A castor wheel runs on two 608 ball bearings, but its axle is only an M6 bolt, drawn tight between the fork's legs. A pair of these pieces, one from each side, has to fill the difference.

From the wheel's middle plane, outward:
- the two pieces may use one half each;
- bearing: bore 8 mm, from 2.4 to 9.4 mm out; inner ring 12.5 mm across, which stands still;
- inner face of the fork's leg: 15 mm.

Needs:
- the bolt's clamping force must not reach the balls;
- the bearing's inner ring may float sideways by 0.1 to 0.4 mm on each side;
- 300 N on each bearing;
- it is pushed in by hand, and the wheel then goes in between the legs.

Damp floors. No grinding is available. Two to a castor make 1,000,000 a year.

If the clamping force is to bypass the balls, it needs a solid path from leg to leg. Each bush is therefore 15 mm long, and the two meet on the middle plane.

The shank is 7.94 mm across, and still slips into the 8 mm bore after plating. As the inner ring stands still under the load, a slip fit is enough, and nothing has to be ground. The bore is 6.2 mm for the M6 bolt.

At 9.65 mm from the middle the shank steps up to a flange 11 mm across. That leaves the inner ring 0.25 mm of float, and the flange touches no other part of the bearing. It runs on to the leg as a thick collar. A 0.6 mm chamfer on its outer edge leads it in between the legs, and a small one on the shank's tip finds the bearing.

The material is C10C, cold-formed from wire with its hole pierced, then zinc plated. At a million a year this beats turning.

The model, in CadQuery:

```python
"""Axle bush."""

import cadquery as cq

PLAY = 0.2
FORK_T = 2
FORK_HALF = 17
INSIDE = FORK_HALF - FORK_T
BEARING_OUT = 9.4
BOLT_D = 6
AXLE_HOLE, BUSH_D, BUSH_FLANGE_D = BOLT_D + PLAY, 7.94, 11  # plated, the bush still slips into a 608's bore
BUSH_SHANK = BEARING_OUT + 0.25  # the bushes meet in the middle and leave the bearings end float
BUSH_LEAD = 0.6  # a chamfer leads the flange in between the legs
BUSH_SIDE = [(BUSH_FLANGE_D / 2 - BUSH_LEAD, INSIDE), (BUSH_FLANGE_D / 2, INSIDE - BUSH_LEAD), (BUSH_FLANGE_D / 2, BUSH_SHANK),
             (BUSH_D / 2, BUSH_SHANK), (BUSH_D / 2, 0.4), (BUSH_D / 2 - 0.2, 0)]

result = (
    cq.Workplane("XZ")
    .polyline([(AXLE_HOLE / 2, INSIDE), *BUSH_SIDE, (AXLE_HOLE / 2, 0)])
    .close()
    .revolve(360, (0, 0, 0), (0, 1, 0))
)
```
